The tilting camera of a toy drone sits in a pod made of two halves; this one is the rear. Datum: the tilt axis on the lens's middle height, at the aircraft's centre; x forward, y left, z up, in mm.

The halves meet at x 0. The front half is a barrel there, 6.5 in radius and 5.5 inside, reaching y ±9.9. It has a screw boss at y −4, 3.2 across, for a 1.2 × 4 tapping screw from behind. The camera's flat flex, under 7 wide, leaves rearward at y 3.

Fixed pins carry the pod at each end: 2.8 in diameter from y 7.2 to 8.7, then 4.0 outward, with a 4 × 1 O-ring at y 9.25 that must be squeezed for friction. On the thinner part stands an upright key, 1.3 wide, reaching 2.4 from the axis. The pod must tilt from level to 80° down and stop there. A bulkhead stands 8.2 behind the axis. On it, from y ±7.2 to ±12.3 and z 0 to 3, rest the feet of the pins' brackets, whose faces are 7.0 behind the axis. 300,000 a year.

A half barrel of 6.5 mm radius continues the front half's form and turns about its own axis, so it stays 1.7 mm clear of the bulkhead and 0.5 mm clear of the brackets' feet at every angle. It is moulded in ABS with 1 mm walls.

The split passes through the tilt axis. Each half then carries half of both pin bores, and the pod can be moulded without side cores. Round the bores the end walls are thickened. The ring's bore has a radius of 2.8 mm, so a 1.0 mm cord is left with 0.8 mm and grips. Further in, a sector is cut from upright to 80° back for the fixed key. Its rear end stops the pod at 80° down; the stop for level falls in the front half.

Lips at top and bottom reach 0.7 mm into the front half, with 0.15 mm of room at the split and 0.10 mm at their tips, and line the two up in height; sideways the screw does so. One screw, sunk in a well, closes the pod. The flex leaves by a slot of 7.0 × 1.4 mm, low in the back.

The part in CadQuery (millimetres):

```python
"""Camera back."""

import math

import cadquery as cq

WALL = 1.0
DEEP_DRAFT = 0.6
PLAY = 0.1
SMALL_CLEAR = 1.3
SMALL_HEAD_ROOM = 2.5
RING_BORE, RING_CORD, RING_SQUEEZE = 4.0, 1.0, 0.2  # O-rings with silicone grease give the tilt its friction
CAMERA_TILT = 80.0
BARREL_R, BARREL_HALF = 6.5, 9.9
LENS_Y = 3.0
CAMERA_SCREW_Y, FLEX_Z, FLEX_SLOT = -4.0, -2.8, (7.0, 1.4)
TRUNNION_D, TRUNNION_Y, STOP_KEY_R, STOP_KEY_W = 2.8, (7.4, 8.5), 2.4, 1.3


def pair(outline):
    """An outline on the left side, and its twin on the right."""
    return outline, [(x, -y) for x, y in outline]


def barrel(by):
    """The back half of the camera's barrel."""
    half = (
        cq.Workplane(cq.Plane((0, 0, 0), (0, 1, 0), (-1, 0, 0)))
        .rect(2 * (BARREL_HALF - by), 2 * (BARREL_R + 1))
        .extrude(BARREL_R + 1, taper=DEEP_DRAFT)
    )
    return (
        cq.Workplane("XZ", origin=(0, BARREL_HALF + 1, 0))
        .circle(BARREL_R - by)
        .extrude(2 * (BARREL_HALF + 1))
        .intersect(half)
    )


def trunnion_pads():
    """Thicker end walls round the bores."""
    half = RING_BORE / 2 + RING_CORD + 0.9
    inside = TRUNNION_Y[0] - PLAY
    middle = (inside + BARREL_HALF) / 2
    return (
        cq.Workplane("YZ", origin=(-BARREL_R, 0, 0))
        .pushPoints([(middle, 0), (-middle, 0)])
        .rect(BARREL_HALF - inside, 2 * half)
        .extrude(BARREL_R + 1, taper=DEEP_DRAFT)
    )


def trunnion_holes(beyond=1.0):
    """Bores that squeeze the O-rings, and behind them those for the fixed pins' thinner ends with the sector in which their keys travel."""
    seat, outer = RING_BORE / 2 + RING_CORD - RING_SQUEEZE, BARREL_HALF + beyond
    section = [(0, TRUNNION_Y[1]), (seat, TRUNNION_Y[1]), (seat, BARREL_HALF - 0.25), (seat + 0.25, BARREL_HALF), (seat + 0.25, outer), (0, outer)]
    holes = cq.Workplane("XY")
    for outline in pair(section):
        holes = holes.union(cq.Workplane("XY").polyline(outline).close().revolve(360, (0, 0, 0), (0, 1, 0)))

    # The key's far side, turned back from upright by the tilt
    c, s = math.cos(math.radians(CAMERA_TILT)), math.sin(math.radians(CAMERA_TILT))
    w, reach = STOP_KEY_W / 2, 2 * STOP_KEY_R
    sector = [(0, 0), (w, 0), (w, reach), (-w * c - reach * s, -w * s + reach * c), (-w * c, -w * s)]
    depth = TRUNNION_Y[1] - TRUNNION_Y[0] + 0.3
    for y in (TRUNNION_Y[1], 0.3 - TRUNNION_Y[0]):
        plane = cq.Workplane("XZ", origin=(0, y, 0))
        travel = (
            plane.circle(STOP_KEY_R + 2 * PLAY)
            .extrude(depth)
            .intersect(cq.Workplane("XZ", origin=(0, y, 0)).polyline(sector).close().extrude(depth))
        )
        pin = cq.Workplane("XZ", origin=(0, y, 0)).circle(TRUNNION_D / 2 + PLAY).extrude(depth)
        holes = holes.union(travel.union(pin))
    return holes


def screw_cone(x0, d0, x1, d1):
    """A tapered round along the camera screw, from x0 to x1."""
    return (
        cq.Workplane("YZ", origin=(x0, CAMERA_SCREW_Y, 0))
        .circle(d0 / 2)
        .workplane(offset=x1 - x0)
        .circle(d1 / 2)
        .loft(ruled=True)
    )


inner = BARREL_R - WALL
body = barrel(0).edges("not %LINE").fillet(0.4)
body = body.cut(barrel(WALL).cut(trunnion_pads()))

# Locating lips, screw well and the slot for the flex
lip = [(0.7, inner - 1.05), (0.7, inner - 0.15), (0, inner - 0.15), (0, inner + 0.3), (-2.0, inner), (-3.6, inner - 1.1)]
for outline in pair(lip):
    body = body.union(cq.Workplane("XZ", origin=(0, 6.0, 0)).polyline(outline).close().extrude(12))
body = body.union(screw_cone(-inner - 0.3, SMALL_HEAD_ROOM + 2.3, 0, SMALL_HEAD_ROOM + 2))
body = body.cut(screw_cone(-BARREL_R, SMALL_HEAD_ROOM + 0.3, -WALL, SMALL_HEAD_ROOM + 0.1))
body = body.cut(cq.Workplane("YZ", origin=(0, CAMERA_SCREW_Y, 0)).circle(SMALL_CLEAR / 2).extrude(-2))
body = body.cut(cq.Workplane("YZ", origin=(-3.8, LENS_Y, FLEX_Z)).slot2D(*FLEX_SLOT).extrude(-3))
body = body.cut(trunnion_holes())

result = body
```
